The upper edge of a mower's front wall is free and would drum with the engine, so it is to be tied to the plate ahead of it that carries the hydraulic couplings. The wall's face is upright at x 355; the back of a tab on the coupling plate is parallel to it at x 400.85, and both are met on the centre line at z 468. The tab is 4.76 mm thick and takes an M6 × 12 flange bolt from the front, which must come out again without reaching behind the wall. Forces are small, mainly vibration, and the place gets rain and dust. One per machine makes 300 a year.

A bolt that is reached only from the front needs its thread in the part itself, fixed to the wall. That makes it a short round post, turned from S355 bar and welded to the wall by its plain end.

Its length is the distance between the two faces, 45.85 mm, so tightening the bolt doesn't pull the wall out of shape. The diameter is 15 mm: this leaves 4.5 mm of steel round the M6 thread and gives the weld a useful ring.

The bolt reaches 12 - 4.76 = 7.2 mm into the post. The thread is 12 mm deep, with the drill going further, so the bolt can't bottom before it clamps. A 0.5 mm chamfer breaks the edge at the tab.

The model, in OpenSCAD:

```openscad
// Brow post. z = 0 is its welded end, on the wall's face at x 355; z points forward, to the tab.

$fn = 96;

PITCH = 1;      // M6
TAP_DRILL = 5;  // M6
NOSE_X = 355;   // the front wall's upper edge
TOP_TUBE = [384, 504];
TOP_TUBE_D = 33.7;
BROW_X = TOP_TUBE[0] + TOP_TUBE_D / 2;
eps = 0.01;

// A blind thread, drilled three pitches deeper. It goes down from z = 0.
module tapped(size, depth) {
    r = TAP_DRILL / 2;
    floor_z = depth + 3 * PITCH;
    rotate_extrude()
        polygon([
            [0, eps], [size / 2, eps], [size / 2, -depth], [r, -depth],
            [r, -floor_z], [0, -floor_z - r / tan(59)]
        ]);
}

length = BROW_X - NOSE_X;

// ties the front wall's upper edge to the coupler plate
difference() {
    rotate_extrude()
        polygon([[0, 0], [7.5, 0], [7.5, length - 0.5], [7, length], [0, length]]);
    translate([0, 0, length])
        tapped(6, 12);
}
```
